Eight strips of pile, bristle and rubber have to be carried round the main brush of a robot vacuum, evenly spaced and each winding 160° left-handed along 133 mm, by one central body that turns at 1,300 rpm with up to 0.08 N m. The strips' feet are rounded to 4.48 mm radius and will be cemented; at their ends they are trapped under the rims of two end plugs, at 11.4 mm from the axis. The plugs' flanges stand 133 mm apart, and each has a 15.92 mm spigot with two opposite keys, 1.9 mm wide and 1.9 mm long, reaching 8.7 mm from the axis. Hair, grit and damp dust surround it, and 60,000 are wanted yearly.

A tube 22 mm across with a 16 mm bore at its ends is light and takes the plugs directly. ABS cements well and can be injection moulded at this volume.

Eight open flutes of 4.5 mm radius, 0.9 mm deep, locate the strips. Undercut grooves would grip them without cement, but a mould can't release them from a spiral. Even the open flutes would lock in a mould of two halves. They need four slides, each forming a quarter of the outside: a flute's side stands 46.6° from the radius at its edge, which leaves 1.6° of draft at a slide's border, 45° from its draw. Under a flute the wall is still 2.1 mm, and 1.3 mm where a keyway lies beneath it. The bore narrows to 14.6 mm in the middle, so two core pins can draw out at the ends.

The body is 131.8 mm long, 0.6 mm short of each flange, which leaves room for the gate's remnant. The plugs therefore stop on the floors of their keyways instead of on the end faces. At peak torque the keys carry 80/8.35 = 9.6 N on 2 x 0.7 x 1.3 mm, or 5 MPa, even without the cement.

The part in FreeCAD (millimetres):

```python
"""Brush core. A tube with spiral flutes that locate the rows."""

import math
import FreeCAD as App
import Part
from FreeCAD import Vector

GATE_ROOM = 0.6
BRUSH_L = 133
BRUSH_TWIST = -160
CORE_D = 22
CORE_BORE = 16
FLUTES = 8
FLUTE_R = 4.5
FLUTE_DEPTH = 0.9
CORE_L, KEY_L = BRUSH_L - 2 * GATE_ROOM, 1.9  # the plugs stop on their keys, clear of the gate on the core's end


def polar(r, degrees, z=0):
    return Vector(r * math.cos(math.radians(degrees)), r * math.sin(math.radians(degrees)), z)


def turned(profile):
    """Revolves a profile of (radius, z) about the z axis."""
    points = [Vector(r, 0, z) for r, z in profile]
    face = Part.Face(Part.makePolygon(points + points[:1]))
    return face.revolve(Vector(0, 0, 0), Vector(0, 0, 1), 360)


def twisted(wire, length, degrees):
    """The wire, which lies at the bottom of the length, drawn along z while it turns."""
    bottom = Vector(0, 0, -length / 2)
    spine = Part.Wire(Part.makeLine(bottom, Vector(0, 0, length / 2)))
    helix = Part.makeHelix(360 / abs(degrees) * length, length, 1, 0, degrees < 0)
    helix.translate(bottom)
    pipe = Part.BRepOffsetAPI.MakePipeShell(spine)
    pipe.setAuxiliarySpine(helix, True, 0)
    pipe.add(wire)
    pipe.build()
    pipe.makeSolid()
    return pipe.shape()


# The rows are cemented into open flutes and trapped by the plugs; a mould can't draw undercut spiral grooves
core_r = CORE_D / 2
flute_centre = core_r - FLUTE_DEPTH + FLUTE_R
half = math.degrees(math.acos((core_r**2 + flute_centre**2 - FLUTE_R**2) / (2 * core_r * flute_centre)))
twist = BRUSH_TWIST * CORE_L / BRUSH_L
step = 360 / FLUTES
z = -CORE_L / 2
edges = []
for k in range(FLUTES):
    turn = k * step - twist / 2  # the flutes line up with x at the middle of the length
    start = polar(core_r, turn - half, z)
    lip = polar(core_r, turn + half, z)
    following = polar(core_r, turn + step - half, z)
    edges.append(Part.Arc(start, polar(core_r - FLUTE_DEPTH, turn, z), lip).toShape())
    edges.append(Part.Arc(lip, polar(core_r, turn + step / 2, z), following).toShape())
core = twisted(Part.Wire(edges), CORE_L, twist)

end = [(CORE_BORE / 2 - 0.7, 0), (CORE_BORE / 2, BRUSH_L / 2 - 3), (CORE_BORE / 2, BRUSH_L / 2), (0, BRUSH_L / 2)]
core = core.cut(turned([*end, *[(r, -z) for r, z in end[:0:-1]]]))
for z in (BRUSH_L / 2 - KEY_L, -BRUSH_L / 2):
    core = core.cut(Part.makeBox(CORE_BORE + 1.6, 2, KEY_L, Vector(-(CORE_BORE + 1.6) / 2, -1, z)))  # keyways

result = core
Part.show(result)
```
